A gripped bottle lies against the palm of our robot hand, and bare metal there would let it slide. Design the soft skin for the palm's cast front cover.

Take z up from the wrist face, x from the hand's middle to the little finger, and y to the back. The finished palm is 44 mm wide at the wrist and 69.6 mm at z = 45 to 56, and bulges forward to y = -14.5 at z = 20. The front cover ends at a seam at y = -0.8, where the back cover begins. Its top edge runs from z = 65 at the sides to 69 near the middle. The thumb comes through an arched opening centred on x = -14.8, 17 mm wide, from z = 5.3 to 26.4; its metal lip must stay bare for at least 1 mm.

The cover can be recessed by up to 1.5 mm for the skin. Fingers press objects on it with about 15 N. Expect oily hands and -20 to 60 °C. 3,000 a year.

Grip and oily hands point to NBR, compression-moulded to the palm's curve and bonded into a recess of the cover. I make it 1 mm thick, so that it ends flush with the metal and the palm grows no thicker.

The skin covers the whole front and wraps round to the seam. It starts about 1.7 mm above the wrist face and stops about 1.1 mm outside the thumb's opening, which leaves a metal edge at both places to protect the rubber's rim. Its sides lean 2° at the seam, so the mould opens straight to the front.

Fifteen curved flutes cross the palm on arcs round one centre beyond the little finger's side, 3.55 mm apart. They give edges that bite on a smooth object. Each is 0.35 mm deep, which leaves 0.65 mm of rubber under it, and fades out towards both ends. Only the lowest three meet the skin's border, at the thumb's opening: two run into it beside the opening, and the third clips it by about 0.5 mm over the arch.

The part in build123d (millimetres):

```python
"""Palm skin."""

import math
from bisect import bisect
from functools import cache
from itertools import accumulate
from build123d import *

DRAFT = 2
THUMB_X = -14.8
SEAM_Y = -0.8
PALM_ROWS = [(-2, 20.2, -10, 11, 2.7, 2.3), (0, 22, -10.8, 12, 2.8, 2.3), (5, 25.4, -12.6, 15, 3.1, 2.6),
             (12, 28.9, -14, 17.8, 3.7, 2.9), (20, 31.5, -14.5, 19, 4, 2.9),
             (30, 33.5, -14.4, 19.4, 4.1, 2.9), (45, 34.8, -14, 19.2, 4.1, 2.9), (56, 34.8, -13.3, 18.4, 4.1, 2.9),
             (65, 34.5, -11.4, 16.8, 4.2, 2.9), (72, 33.8, -10.1, 15.3, 4.2, 2.9)]
DECK_Z = 65.2  # where the knuckle blocks sit
CREST = [(-37, 64.9), (-30, 64.9, 30), (-4.5, 70, 55), (28, 64.9, 60), (37, 64.9)]
SKIN_T = 1
STRIP_H = 1.8
WINDOW_W = 17
WINDOW_Z = (5.3, 26.4)
WINDOW_R = 2.5
RIM_W = 1.3
RIB_CENTRE, RIB_R, RIB_PITCH, RIB_DEPTH, RIB_END_X = (39, 103), 47.3, 3.55, 0.35, 31
RIB_STARTS = (10, 4, -1, -6, -10, -14, -17, -19, -21, -23, -25, -26, -26, -12, -8)  # x at which each rib fades out
SEAM_GAP = 0.25


def tan(angle):
    return math.tan(math.radians(angle))


def front_plane(y):
    """A plane with x and z as its axes, that faces the front."""
    return Plane.XZ.offset(-y)


def outline(corners, plane=Plane.XY):
    """A face through corners (u, v) or (u, v, radius)."""
    if sum(a[0] * b[1] - a[1] * b[0] for a, b in zip(corners, corners[1:] + corners[:1])) < 0:
        corners = corners[::-1]
    with BuildSketch() as sketch:
        Polygon(*[c[:2] for c in corners], align=None)
        for u, v, radius in (c for c in corners if len(c) == 3):
            fillet(sketch.vertices().sort_by_distance((u, v, 0))[0], radius)
    return plane * sketch.face()


def drafted(corners, depth, plane=Plane.YZ, angle=DRAFT):
    """A cast prism that narrows away from its plane, or widens at a negative angle."""
    with BuildPart() as prism:
        extrude(outline(corners, plane), depth)
        draft([f for f in prism.faces() if abs(f.normal_at().dot(plane.z_dir)) < 0.5], plane, angle if depth > 0 else -angle)
    return prism.part


def bow(low, high, crown, height, n_low, n_high, count):
    """Points and end directions of a half oval that stands on low and high, with draft at both feet."""
    fine = []
    for k in range(601):
        n, reach = (n_low, low - crown) if k < 300 else (n_high, high - crown)
        rise = math.sin(k * math.pi / 600) ** (2 / n) if 0 < k < 600 else 0
        lean = math.copysign(tan(DRAFT) * abs(height) * rise, reach)
        fine.append(Vector(crown + (reach - lean) * abs(math.cos(k * math.pi / 600)) ** (2 / n), height * rise))
    run = [0, *accumulate((b - a).length for a, b in zip(fine, fine[1:]))]
    spots = [(bisect(run, s := run[-1] * k / count) - 1, s) for k in range(1, count)]
    points = [fine[0], *(fine[i] + (fine[i + 1] - fine[i]) * ((s - run[i]) / (run[i + 1] - run[i])) for i, s in spots), fine[-1]]
    return points, [Vector(tan(DRAFT), way * math.copysign(1, height)).normalized() * (run[-1] / count) for way in (1, -1)]


def between(rows, steps, s):
    """The row at s, on curves that pass through the given rows and never overshoot them."""
    rates = [[(v - u) / h for u, v in zip(a, b)] for a, b, h in zip(rows, rows[1:], steps)]
    slopes = [rates[0], *([2 * p * q / (p + q) if p * q > 0 else 0 for p, q in zip(a, b)] for a, b in zip(rates, rates[1:])), rates[-1]]
    k = 0
    while k < len(steps) - 1 and s > steps[k]:
        s, k = s - steps[k], k + 1
    t, h = s / steps[k], steps[k]
    return [(1 + 2 * t) * (1 - t) ** 2 * a + t * (1 - t) ** 2 * h * p + t * t * (3 - 2 * t) * b + t * t * (t - 1) * h * q
            for a, b, p, q in zip(rows[k], rows[k + 1], slopes[k], slopes[k + 1])]


def row_at(rows, z):
    return between(rows, [b[0] - a[0] for a, b in zip(rows, rows[1:])], z - rows[0][0])


def even(rows, wall, count):
    """Rows at even steps, a wall inside the given ones."""
    steps = [math.hypot(b[0] - a[0], max(abs(v - u) for u, v in zip(a[1:4], b[1:4]))) for a, b in zip(rows, rows[1:])]
    out = [between(rows, steps, k * sum(steps) / (count - 1)) for k in range(count)]
    near = [(out[max(k - 1, 0)], out[min(k + 1, count - 1)]) for k in range(count)]
    inset = lambda a, b, i: wall * min(math.hypot(1, (b[i] - a[i]) / (b[0] - a[0])), 2)
    return [(r[0], r[1] - inset(*n, 1), r[2] + inset(*n, 2), r[3] - inset(*n, 3), *r[4:]) for r, n in zip(out, near)]


def palm_section(z, half, front, back, n_front, n_back):
    sides = [bow(-half, half, 0, y - SEAM_Y, n, n, 22) for y, n in ((front, n_front), (back, n_back))]
    return Wire([Edge.make_spline([(p.X, SEAM_Y + p.Y, z) for p in points], ways, parameters=list(range(23)), scale=False) for points, ways in sides])


@cache
def palm_body(wall=0):
    """The smooth body of the palm, or the room a wall inside it."""
    return Solid.make_loft([palm_section(*row) for row in even(PALM_ROWS, wall, 16)])


def palm_face_y(x, z):
    _, half, front, _, n, _ = row_at(PALM_ROWS, z)
    return SEAM_Y + (front - SEAM_Y) * max(1 - abs(x / (half - tan(DRAFT) * (SEAM_Y - front))) ** n, 0.05) ** (1 / n)


def window(grow=0):
    """Corners of the thumb's arched opening."""
    half, (low, high) = WINDOW_W / 2 + grow, WINDOW_Z
    return [(THUMB_X - half, low - grow, WINDOW_R + grow), (THUMB_X + half, low - grow, WINDOW_R + grow),
            (THUMB_X + half, high + grow, half - 0.2), (THUMB_X - half, high + grow, half - 0.2)]


def shell_zone(side):
    """What a shell spans on its side of the seam: from the wrist face to the crest, or to the deck."""
    plane = front_plane(SEAM_Y)
    top = CREST[::-1] if side < 0 else [(37, DECK_Z - SEAM_GAP), (-37, DECK_Z - SEAM_GAP)]
    return drafted([(-37, 0), (37, 0), *top], -side * 22, plane, 0.6)


@cache
def skin_zone():
    """Where the palm shell is covered: all but the strip at the wrist and the rim round the thumb."""
    with BuildPart() as zone:
        add(drafted([(-40, STRIP_H), (40, STRIP_H), (40, 80), (-40, 80)], 24, front_plane(2), -0.6))
        add(drafted(window(RIM_W + 0.1), 20, front_plane(-4), 1), mode=Mode.SUBTRACT)
    return zone.part


def palm_ribs():
    """Curved flutes that fade out at both ends."""
    flutes = []
    for k, start in enumerate(RIB_STARTS):
        r = RIB_R + k * RIB_PITCH
        end = min(RIB_END_X, row_at(PALM_ROWS, RIB_CENTRE[1] - r + 0.5)[1] - 3)
        first, last = (math.asin((x - RIB_CENTRE[0]) / r) for x in (start, end))
        sections = []
        for i in range(11):
            angle, fade = first + (last - first) * i / 10, min(1, 1.5 * math.sin(math.pi * i / 10))
            points = []
            for out, sink in ((-1.65, -0.1), (-0.4, RIB_DEPTH), (1.65, -0.1)):
                x, z = RIB_CENTRE[0] + (r + out) * math.sin(angle), RIB_CENTRE[1] - (r + out) * math.cos(angle)
                points.append(Vector(x, palm_face_y(x, z) + sink - (RIB_DEPTH + 0.15) * (1 - fade), z))
            lid = (points[0] + points[2]) / 2 - Vector(0, 1.5, 0)
            sections.append(Wire([Edge.make_spline(points), Edge.make_line(points[2], lid), Edge.make_line(lid, points[0])]))
        flutes.append(Solid.make_loft(sections))
    return flutes


@cache
def skin_outside():
    with BuildPart() as skin:
        add(palm_body())
        add(shell_zone(-1), mode=Mode.INTERSECT)
        add(skin_zone(), mode=Mode.INTERSECT)
        add(palm_ribs(), mode=Mode.SUBTRACT)
    return skin.part


with BuildPart() as skin:
    add(skin_outside())
    add(palm_body(SKIN_T), mode=Mode.SUBTRACT)

result = skin.part
```
